Design the base of a table-top vegetable press, 200,000 a year, on which food rests while a hinged arm drives a blade grid through it; it must also push the dice out of the grid, stop the open arm at 100°, take a finger that holds it down, and carry rubber feet 8 by 1.5 mm. From the hinge axis (x = 0) and the underside (z = 0), the axis is at z = 21, in 12.3 mm seats in two cheeks 58 mm apart, whose 7.4 mm mouths face rearward when shut; the arm's skirts leave 79 mm at x = 80 and 46 mm at x = 201; and the shut grid, centred at x = 80, has seven 0.46 mm blades each way at 9.5 mm pitch in a 72 mm window, edges at z = 15, backs at z = 23. A hand at x = 210 puts 525 N on the food and 325 N upward on the hinge, rarely double.

The hinge bends the base with 325 × 80 = 26 N·m. It is one ABS injection moulding, open below and 14 mm deep, with a 3.5 mm deck and a 3 mm rib under each lengthwise blade. Without the ribs the lower edge would reach about 70 MPa, and ABS yields near 45. Doubled load leaves no margin.

Fifty-two studs, one for each opening, rise to z = 26, 3 mm past the blades' backs, so that the dice leave the grid. At the foot the whole ones are 7.3 mm wide, 0.87 mm from each blade. Where a crosswise blade passes on the hinge side, the flank is raked 7°, since the studs lean that way as the base bends.

The 12 mm stubs have flats 8 mm apart, which snap through the mouths only with the arm upright. Swells below them stop the arm's jaws at 100°. A round tongue 3.5 mm thick takes the finger, and the front feet sit under it, below the hand.

CAD program (CadQuery, mm):

```python
"""Base."""

import math
import cadquery as cq

HINGE_Z, HINGE_PLAY = 21, 0.3
STUB_D, STUB_FLATS, STUB_END = 12, 8, 36
STUB_CORE, STUB_WALL = (4.4, 5.6), 2.6
CHEEK_Y = 29
JAW_R = 9
REST_X, REST_R, REST_BITE = -0.6, 3, 0.8  # the swells that the open arm rests on
GRID_X = 80
PITCH, ROWS = 9.5, 3  # blades to each side of the middle one
YOKE_X = (11, 19)
YOKE_GAP = 1
RIB_T = 1.6
BASE_DRAFT, BASE_EDGE, BASE_CORNER = 3, 2.8, 6
BASE_WALL = 3.5
BLOCK_WALL = 3
BASE_SIDE, BASE_ENDS, BASE_Z = (84, 38.5, 440), (14, 201.5), 14
FALL_R = 900  # the deck falls on this arc from the panel to the tongue
TONGUE_X, TONGUE_R, TONGUE_T, TONGUE_BLEND = 194, 23.5, 3.5, 2
HOLLOW_R, HOLLOW_DEEP = 130, 2.5  # for the finger on the tongue
PAD_L, PAD_Z = 78, 14.5  # the panel round the studs
BLOCK_REAR, BLOCK_CORNER, BLOCK_EDGE = (-8.5, -18.5), 3.5, 2
BLOCK_TOP, BLOCK_TOP_R = [(24, 28), (8, 26), (-4, 33.5), (-30, 7.5)], 9
DISH_X, DISH_Z, DISH, DISH_CORNER, DISH_BLEND, DISH_DRAFT = -1, 12, (17, 30), 8, 6, 18
HANG_X, HANG = -5.5, (4, 6.5)
STUD_W, STUD_R = 7.3, 34.6
STUD_Z, STUD_DRAFT, STUD_CORNER, STUD_CHAMFER = 26, 1.5, 1, 0.4  # tall enough to clear the grid while arm and base bend
STUD_RAKE, RAKE_LEAD = 7, 0.3  # on the flanks toward the hinge, for the studs lean that way as the base bends in a cut
STUD_CORE, STUD_WALL, CORE_AHEAD = 3.8, 1.8, 0.5
FOOT_D = 8
FOOT_SUNK = 1
FOOT_BOSS = 10.4
FOOT_CORE = 5
REAR_FOOT, FRONT_FOOT = (-6.5, 22.3), (207, 11)  # under the hinge block and under the hand
BASE_RIB_T, CROSS_RIBS = 3, (42, 126, 168)
RIB_SPANS = [(0, BASE_ENDS[1]), (0, BASE_ENDS[1]), (REAR_FOOT[0], CROSS_RIBS[2]), CROSS_RIBS[:2]]  # from the middle outward
DRAFT = 0.5  # on ribs and running faces
TALL, WIDE = 40, 120  # beyond the arm and the base
FEET = [(x, way * y) for x, y in (REAR_FOOT, FRONT_FOOT) for way in (-1, 1)]


def tan(degrees):
    return math.tan(math.radians(degrees))


def lens(side, ends, inset=0.0):
    """The plan between two arcs, cut off square at both ends."""
    x, half, radius = side
    plan = cq.Sketch().push([(sum(ends) / 2, 0)]).rect(ends[1] - ends[0] - 2 * inset, WIDE)
    for way in (1, -1):
        plan = plan.reset().push([(x, way * (half - radius))]).circle(radius - inset, mode="i")
    return plan.reset()


def bowed(rear, front, half):
    """A plan with straight sides and bowed ends; rear and front give x at the sides and in the middle."""
    outline = (
        cq.Workplane()
        .moveTo(front[0], -half)
        .threePointArc((front[1], 0), (front[0], half))
        .lineTo(rear[0], half)
        .threePointArc((rear[1], 0), (rear[0], -half))
        .close()
    )
    return cq.Sketch().face(outline.val())


def offset(sketch, amount):
    """The sketch with each of its faces grown by the amount."""
    if not amount:
        return sketch
    grown = cq.Sketch()
    for face in sketch:
        grown = grown.face(face.outerWire().offset2D(amount)[0])
    return grown


def sharp_edges(part):
    """The sharp edges above the table."""
    shape = part.val()

    def sharp(edge):
        middle = edge.positionAt(0.5)
        normals = [f.normalAt(middle) for f in edge.ancestors(shape, "Face").Faces()]
        return normals[0].getAngle(normals[-1]) > math.radians(10)

    return part.edges().filter(lambda e: e.BoundingBox().zmin > 1 and sharp(e))


def base_body(inset):
    """The base's body, solid; inset by the wall, it is the room underneath."""
    plan = (
        lens(BASE_SIDE, BASE_ENDS, inset)
        .push([(BASE_ENDS[1] - HOLLOW_DEEP + HOLLOW_R, 0)])
        .circle(HOLLOW_R + inset, mode="s")
        .reset()
        .vertices()
        .fillet(BASE_CORNER - inset)
        .reset()
    )
    radius = FALL_R - inset
    deck = (
        cq.Workplane("XZ", origin=(GRID_X + PAD_L / 2, WIDE, BASE_Z - FALL_R))
        .moveTo(-2 * WIDE, 0)
        .lineTo(-2 * WIDE, radius)
        .lineTo(0, radius)
        .threePointArc((radius * math.sqrt(0.5), radius * math.sqrt(0.5)), (radius, 0))
        .close()
        .extrude(2 * WIDE)
    )
    body = cq.Workplane().placeSketch(plan).extrude(BASE_Z, taper=BASE_DRAFT).intersect(deck)
    body = sharp_edges(body).fillet(BASE_EDGE - inset / 2)
    neck = (  # the neck to the hinge block
        cq.Workplane(origin=(BASE_ENDS[0], 0, 0))
        .rect(2 * BASE_CORNER + inset, 2 * (CHEEK_Y - 2 - inset))
        .extrude(BASE_Z - inset, taper=BASE_DRAFT)
    )
    return body.union(neck)


def hinge_block(inset):
    """The base's raised end with its dish, solid; inset by the wall, it is the room underneath."""
    grow = inset * tan(45 - DISH_DRAFT / 2)
    floor, rim = [
        cq.Sketch().rect(DISH[0] + 2 * g, DISH[1] + 2 * g).vertices().fillet(DISH_CORNER + g).reset()
        for g in (grow, grow + TALL * tan(DISH_DRAFT))
    ]
    dish = (
        cq.Workplane(origin=(DISH_X, 0, DISH_Z - inset))
        .placeSketch(floor, rim.moved(cq.Location((0, 0, TALL))))
        .loft(ruled=True)
        .faces("<Z")
        .edges()
        .fillet(DISH_BLEND + inset)
    )

    plan = (
        bowed(BLOCK_REAR, [x - YOKE_GAP for x in YOKE_X], CHEEK_Y - HINGE_PLAY + HINGE_Z * tan(DRAFT))
        .vertices()
        .fillet(BLOCK_CORNER)
        .reset()
    )
    foot = (BLOCK_TOP[-1][0], -TALL)
    side = (
        cq.Sketch()
        .polygon([foot, (BLOCK_TOP[0][0], -TALL), *BLOCK_TOP, foot])
        .vertices(cq.selectors.BoxSelector((-5, 20, -1), (10, 40, 1)))  # the two middle corners of the top
        .fillet(BLOCK_TOP_R)
        .reset()
    )
    block = (
        cq.Workplane()
        .placeSketch(offset(plan, -inset))
        .extrude(TALL, taper=DRAFT)
        .intersect(cq.Workplane("XZ", origin=(0, WIDE, 0)).placeSketch(offset(side, -inset)).extrude(2 * WIDE))
    )
    if not inset:
        block = sharp_edges(block).fillet(BLOCK_EDGE)
    block = block.cut(dish)
    if not inset:
        block = sharp_edges(block).fillet(BLOCK_EDGE / 2)
    return block


def both_sides(x, y):
    return [(x, -y), (x, y)]


def stud_plans(size, radius):
    """One plan for each opening of the grid; those at the border are trimmed to the window."""
    field = (
        cq.Sketch()
        .rarray(PITCH, PITCH, 2 * ROWS + 2, 2 * ROWS + 2)
        .rect(size - 2 * STUD_CORNER, size - 2 * STUD_CORNER)
        .reset()
        .circle(radius - STUD_CORNER, mode="i")
    )
    return offset(field, STUD_CORNER)


def rib(x, y, length, width):
    """A rib that thickens upward by the draft."""
    flare = 2 * TALL * tan(DRAFT)
    return (
        cq.Workplane(origin=(x, y, 0))
        .rect(length, width)
        .workplane(offset=TALL)
        .rect(length + flare, width + flare)
        .loft(ruled=True)
    )


def make_base():
    roof, high, flank = BASE_Z - BASE_WALL, STUD_Z - PAD_Z, (PITCH - STUD_W) / 2
    raked = flank + (high - RAKE_LEAD) * tan(STUD_RAKE)

    # the base is a beam from hinge to hand, with a rib under each long blade
    ribs = cq.Workplane()
    for row, (start, end) in enumerate(RIB_SPANS):
        for x, y in set(both_sides((start + end) / 2, row * PITCH)):
            ribs = ribs.add(rib(x, y, end - start, BASE_RIB_T))
    ribs = ribs.combine()
    for x in CROSS_RIBS:
        ribs = ribs.union(rib(x, 0, RIB_T, WIDE))
    for x, y in both_sides(*REAR_FOOT):  # hollow bosses for the rear feet
        at = cq.Vector(x, y, 0)
        ribs = ribs.union(cq.Workplane(obj=cq.Solid.makeCone(FOOT_BOSS / 2, FOOT_BOSS / 2 + TALL * tan(DRAFT), TALL, at)))
        ribs = ribs.cut(cq.Workplane(obj=cq.Solid.makeCone(FOOT_CORE / 2, FOOT_CORE / 2 - TALL * tan(DRAFT), TALL, at)))

    studs = (
        cq.Workplane(origin=(GRID_X, 0, PAD_Z))
        .placeSketch(stud_plans(STUD_W, STUD_R))
        .extrude(high, taper=STUD_DRAFT)
        .faces(">Z")
        .edges()
        .chamfer(STUD_CHAMFER)
    )
    ahead = (  # room ahead of each cross blade
        cq.Sketch()
        .rarray(PITCH, 1, 2 * ROWS + 1, 1)
        .polygon([(0, 0), (flank, 0), (raked, high - RAKE_LEAD), (raked + RAKE_LEAD, high), (0, high), (0, 0)])
        .reset()
    )
    studs = studs.cut(cq.Workplane("XZ", origin=(GRID_X, WIDE, PAD_Z)).placeSketch(ahead).extrude(2 * WIDE))

    flat = STUB_FLATS / 2
    rise = math.sqrt((STUB_D / 2) ** 2 - flat**2)
    stub = (
        cq.Workplane("XZ", origin=(0, STUB_END, HINGE_Z))
        .moveTo(flat, -rise)
        .lineTo(flat, rise)
        .threePointArc((0, STUB_D / 2), (-flat, rise))
        .lineTo(-flat, -rise)
        .threePointArc((0, -STUB_D / 2), (flat, -rise))
        .close()
        .extrude(STUB_END - CHEEK_Y + 1)
    )
    core = (  # cored from the rear flat
        cq.Workplane("YZ", origin=(-flat, CHEEK_Y + STUB_CORE[0] / 2, HINGE_Z))
        .placeSketch(cq.Sketch().rect(*STUB_CORE).vertices().fillet(1.5).reset())
        .extrude(STUB_FLATS - STUB_WALL, taper=3)
    )
    swell = (  # the upper jaw lands on this swell, and springs past it if forced
        cq.Workplane(origin=(REST_X, CHEEK_Y + REST_BITE - REST_R, 0))
        .circle(REST_R + (HINGE_Z - JAW_R) * tan(DRAFT))
        .extrude(HINGE_Z - JAW_R - HINGE_PLAY, taper=DRAFT)
    )
    stub = stub.cut(core).union(swell)

    base = (
        cq.Workplane(origin=(TONGUE_X, 0, 0))
        .circle(TONGUE_R)
        .extrude(TONGUE_T)
        .faces(">Z")
        .edges()
        .fillet(BASE_EDGE)
        .union(base_body(0))
    )
    base = sharp_edges(base).filter(lambda e: e.Center().x > TONGUE_X).fillet(TONGUE_BLEND)
    base = base.union(hinge_block(0)).union(stub).union(stub.mirror("XZ"))
    pad = (
        lens((BASE_SIDE[0], STUD_R + 0.3, BASE_SIDE[2]), (GRID_X - PAD_L / 2, GRID_X + PAD_L / 2))
        .vertices()
        .fillet(2.5)
        .reset()
    )
    base = base.union(cq.Workplane(origin=(0, 0, BASE_Z)).placeSketch(pad).extrude(PAD_Z - BASE_Z))
    base = base.union(studs)
    base = base.cut(base_body(BASE_WALL).union(hinge_block(BLOCK_WALL)).cut(ribs))
    base = base.cut(
        cq.Workplane(origin=(GRID_X + CORE_AHEAD, 0, roof))
        .placeSketch(stud_plans(STUD_CORE, STUD_R - STUD_WALL))
        .extrude(STUD_Z - STUD_WALL - roof, taper=DRAFT)
    )
    base = base.cut(cq.Workplane().pushPoints(FEET).circle(FOOT_D / 2 + 0.2).extrude(FOOT_SUNK))
    return base.cut(cq.Workplane(origin=(HANG_X, 0, 0)).ellipse(*HANG).extrude(TALL))


result = make_base()
```
